- Double-acting piston for a 28 mm bore in a small gripper, 3 to 7 bar, 6.6 mm stroke. Datum: top face of the washer it is clamped on, z up.
- Rod: a 5.97 mm spigot reaches z 6.2 and has an M4 thread. The screw is ISO 7380 M4 x 10, head 7.6 x 2.2 mm.
- Carries: piston seal 28 x 21 x 2.25; split guide band 28 x 25 x 2.5; O-ring 6 x 1, sealing on the spigot; ring magnet 27 x 20 x 3, held from below by the washer and not to be clamped hard.
- Air passages in the bore wall: below z 2.2 at the open end of travel, above z 10.4 at the closed end. The seal must not reach either.
- Cap: 12 mm above datum at the closed end; no contact.
- Loads: 431 N from air; 205 N sideways on the band.
- Quantity: 600 a year.

Light load and close concentricity make this a turned part in 6061-T6, with pilot, spigot and both outer grooves cut in one holding.

The body is 27.5 mm in diameter, so the band guides and the metal stays off the bore. It is 11.2 mm high, which leaves 0.8 mm to the cap. The band's groove starts at z 4; 205 N on 28 x 2.5 mm is about 3 MPa. The seal's groove runs from 7.6 to 10.1, clear of both air passages.

Below, a 19.8 mm spigot, 3.1 mm high, takes the clamping. The 3 mm magnet round it keeps 0.1 mm of play, so the screw cannot crack it.

The 6 mm pilot is 6.5 mm deep, 0.3 mm more than the rod's spigot needs, so the screw clamps the piston on the washer and not on the spigot's end. The screw head sinks into a 2.4 mm counterbore over a 2.3 mm web.

The part in build123d (millimetres):

```python
"""Piston."""

from build123d import *

LEAD = 0.3  # broken outer edges
SPIGOT_D = 6
BORE = 28
PISTON_D, PISTON_H = 27.5, 11.2
BAND_D = 25
BAND_Z = 4
BAND_W = 2.5
SEAL_D, SEAL_Z, SEAL_W = 21, 7.6, 2.5  # groove of a pneumatic piston seal 28 x 21 x 2.25
PISTON_PILOT, PISTON_HEAD_D, PISTON_HEAD = 6.5, 8, 2.4
SPIGOT_GLAND_D = 7.6
SPIGOT_GLAND = 1.3
MAGNET_BORE = 20
MAGNET_H = 3
MAGNET_PLAY = 0.1
CLEAR = {3: 3.4, 4: 4.5}  # clearance holes


def turned(profile):
    """The solid that a half section (radius, z) sweeps about Z."""
    with BuildPart() as part:
        with BuildSketch(Plane.XZ) as section:
            with BuildLine():
                Polyline(*profile, close=True)
            make_face()
        revolve(section.sketch, Axis.Z)
    return part.part


def groove(d, z, width):
    """The room of a seal or band round a piston or cap, from z up."""
    return turned([(d / 2, z), (BORE, z), (BORE, z + width), (d / 2, z + width)])


def piston_profile():
    """Outside of the piston, from the magnet's spigot up, without its grooves."""
    spigot, r, step = MAGNET_BORE / 2 - MAGNET_PLAY, PISTON_D / 2, MAGNET_H + MAGNET_PLAY
    return [(spigot - LEAD, 0), (spigot, LEAD), (spigot, step), (r - LEAD, step), (r, step + LEAD), (r, PISTON_H - LEAD), (r - LEAD, PISTON_H)]


def piston_bore():
    """Inside of the piston, from below: the O-ring's gland, then the pilot for the rod."""
    gland, pilot = SPIGOT_GLAND_D / 2, SPIGOT_D / 2
    return [(gland + 0.2, 0), (gland, 0.2), (gland, SPIGOT_GLAND), (pilot + 0.15, SPIGOT_GLAND), (pilot, SPIGOT_GLAND + 0.15), (pilot, PISTON_PILOT)]


with BuildPart() as piston:
    add(turned([(0, 0), *piston_profile(), (0, PISTON_H)]))
    add(groove(BAND_D, BAND_Z, BAND_W + 0.1), mode=Mode.SUBTRACT)
    add(groove(SEAL_D, SEAL_Z, SEAL_W), mode=Mode.SUBTRACT)
    with Locations((0, 0, PISTON_H)):
        CounterBoreHole(CLEAR[4] / 2, PISTON_HEAD_D / 2, PISTON_HEAD)
    add(turned([(0, 0), *piston_bore(), (0, PISTON_PILOT)]), mode=Mode.SUBTRACT)

result = piston.part
```
